- Images the desk onto a mouse's optical sensor, and brings an LED's light to the same spot at a low angle.
- Datum: the optical axis at desk level; x toward the LED, z up, in mm.
- Sensor: die at z 9.3; flat underside at z 7.5, which must stand on this part. A conical nose reaches down on the axis, 4.4 across at z 7.5 and 3.4 at z 5.9, with a 0.8 stop at its tip.
- LED: 5 across, level at z 10.4, tip at x 12.4, shining toward the axis.
- Seat: z 2.4, pocket 22.3 × 14.3 centred at x 4, with a 5 wide gap in its rim at the LED end. Window below: x −3 to 10, 5.6 wide.
- Board cut-out above: x −4.6 to 11.8, 8 wide.
- Clamped with about 1.6 N. Image 1:1. 300,000 a year.

Imaging and lighting share one clear polycarbonate moulding, so their alignment comes from the mould.

For a 1:1 image the lens sits halfway, at z 4.65, and needs a focal length near 2.3 mm. Two faces of 2.2 mm radius, 2 mm apart, give that. A conical cup fits the sensor's nose with 0.03 mm a side and centres the lens on it.

The LED's level beam meets a 45° face and turns down. A second face, about 32° from upright, throws it onto the desk at roughly 25°, close to the axis. Both faces are struck at more than polycarbonate's critical angle of 39°, so they reflect without a coating.

A flange of 22 × 14 × 1.2 mm lies in the seat, and a hood 7 mm wide rises through the board to carry the sensor. The mirrors, the prism's entry and exit faces, the lens and the hood's outside open along the mould's pull. So do the sides of the prism and of the light channel, with 1° of draft: parallel to the pull, 4.6 and up to 5.1 mm high, they would drag on the steel. The prism narrows upward and the channel widens downward, by up to 0.09 mm a side. The gate is on the flange's LED end, where its stub has the gap.

The model, in CadQuery:

```python
"""Lens."""

import math
import cadquery as cq

BOARD_Z, BOARD_T = 5.9, 1.6
BOARD_TOP = BOARD_Z + BOARD_T
LENS_Z = 2.4
FLANGE_X, FLANGE_L, FLANGE_W, FLANGE_T, HOOD_W = 4, 22, 14, 1.2, 7
PRISM_X0, PRISM_X1 = 7, 11  # behind the optical axis
DIE_Z = 1.8
NOSE_D = 4.4
NOSE_TIP = 3.4
NOSE_H = 1.6
LENS_R, LENS_T, DECK_T = 2.2, 2, 1.1  # focal length 2.3
LENS_MID = (BOARD_TOP + DIE_Z) / 2  # halfway, so that the desk is imaged 1:1 on the die

flange = (
    cq.Workplane("XY", origin=(FLANGE_X, 0, LENS_Z))
    .rect(FLANGE_L, FLANGE_W)
    .extrude(FLANGE_T)
    .edges("|Z")
    .fillet(1)
)

# hood, which carries the sensor
hood_h = BOARD_TOP - LENS_Z - FLANGE_T
draft = 2 * hood_h * math.tan(math.radians(1))
hood = (
    cq.Workplane("XY", origin=(3.5, 0, LENS_Z + FLANGE_T))
    .rect(15 + draft, HOOD_W + draft)
    .extrude(hood_h, taper=1)
)

# sides of the light channel and the prism, with 1 degree of draft
sides_w = HOOD_W - 2.4 + 2 * BOARD_TOP * math.tan(math.radians(1))
sides = cq.Workplane("XY").rect(40, sides_w).extrude(14, taper=1)

# light channel; it leaves the prism's exit face and second mirror
channel = (
    cq.Workplane("XZ", origin=(0, HOOD_W / 2, 0))
    .polyline([
        (-2.8, LENS_Z), (12.2, LENS_Z), (12.2, BOARD_TOP), (PRISM_X1, BOARD_TOP), (8.1, 2.9), (7.7, 2.9), (6.4, 5.7),
        (LENS_R, LENS_MID - DECK_T / 2), (-2.7, LENS_MID - DECK_T / 2),
    ])
    .close()
    .extrude(HOOD_W)
    .intersect(sides)
)

# entry face and first mirror
prism = (
    cq.Workplane("XZ", origin=(0, HOOD_W / 2, 0))
    .polyline([
        (PRISM_X0, BOARD_TOP), (PRISM_X1, BOARD_TOP), (PRISM_X1 - 0.1, 12.1), (PRISM_X1 - 0.4, 12.1), (PRISM_X0, 8.5),
    ])
    .close()
    .extrude(HOOD_W)
    .intersect(sides)
)

# cup for the sensor's nose
cup = (
    cq.Workplane("XZ")
    .polyline([
        (0, LENS_MID + DECK_T / 2),
        (NOSE_TIP / 2 + 0.03, LENS_MID + DECK_T / 2),
        (NOSE_TIP / 2 + 0.03, BOARD_TOP - NOSE_H),
        (NOSE_D / 2 + 0.03, BOARD_TOP),
        (0, BOARD_TOP),
    ])
    .close()
    .revolve(360, (0, 0, 0), (0, 1, 0))
)

# biconvex imaging lens
upper, lower = (
    cq.Workplane("XY", origin=(0, 0, LENS_MID + s * (LENS_R - LENS_T / 2))).sphere(LENS_R) for s in (1, -1)
)

result = flange.union(hood).cut(channel).union(prism).cut(cup).union(upper.intersect(lower))
```
